This part closes the end of a short rectangular suction box and leads the slurry into a round hose stub.

- Box end: a flat, mitred end of stainless tube, 108 × 150 outside, with walls 4 thick along the 108 sides and 4.3 along the 150 sides, which the mitre cuts aslant.
- Stub: tube 76.1 outside and 70.1 inside, square to the plate and in the centre of the box end.
- Flow: 80 m³/h from the box into the stub, with sand. The pump's suction is already fast, so the entry should lose as little head as possible.
- Pressure: 0.3 MPa from outside if the suction blocks.
- The hose pulls on the stub as the arm moves.
- Both joints must be tight and reachable from outside.
- Demand: 30 a year.

At 80 m³/h a 70 mm bore runs at 5.8 m/s, a velocity head of 1.7 m. A sharp entry would waste about half of that. So the bore's inner edge is rounded to 8 mm, which should bring the loss down to about a tenth. That radius sets the thickness: 10 mm leaves 2 mm of straight bore ahead of the stub.

The plate is 304, cut on the laser to 104 × 146, and the radius is then milled. All round, its edge lies 2 mm inside the box's outer edge, on half the wall. This leaves a corner in which a fillet weld can be laid from outside. The stub is welded on the far face in the same way, and the 70 bore meets its 70.1 without a step that would catch grit.

At this thickness 0.3 MPa bends it by only some 15 MPa, so the hose's pull has plenty in hand.

The part in FreeCAD (millimetres):

```python
"""Mouth plate."""

import math
import FreeCAD as App
import Part
from FreeCAD import Vector

TUBE_WALL = 4
MOUTH_ANGLE = 22.5
EYE_D = 70
MOUTH_BOX = (100, 150)
MOUTH_PLATE_T = 10
ENTRY_R = 8


def mouth_plate_blank():
    """It lies on half of the box's wall, and leaves a corner for the weld."""
    width = MOUTH_BOX[0] / math.cos(math.radians(MOUTH_ANGLE)) - TUBE_WALL
    height = MOUTH_BOX[1] - TUBE_WALL
    blank = Part.makeBox(width, height, MOUTH_PLATE_T, Vector(-width / 2, -height / 2, 0))
    corners = [e for e in blank.Edges if abs(e.CenterOfMass.z - MOUTH_PLATE_T / 2) < 1e-3]
    blank = blank.makeFillet(TUBE_WALL, corners)
    return blank.cut(Part.makeCylinder(EYE_D / 2, MOUTH_PLATE_T))


piece = mouth_plate_blank()
# the eye's edge on the bottom face is centred on the origin
entry = [e for e in piece.Edges if e.CenterOfMass.Length < 1e-3]
piece = piece.makeFillet(ENTRY_R, entry)

result = piece
Part.show(result)
```
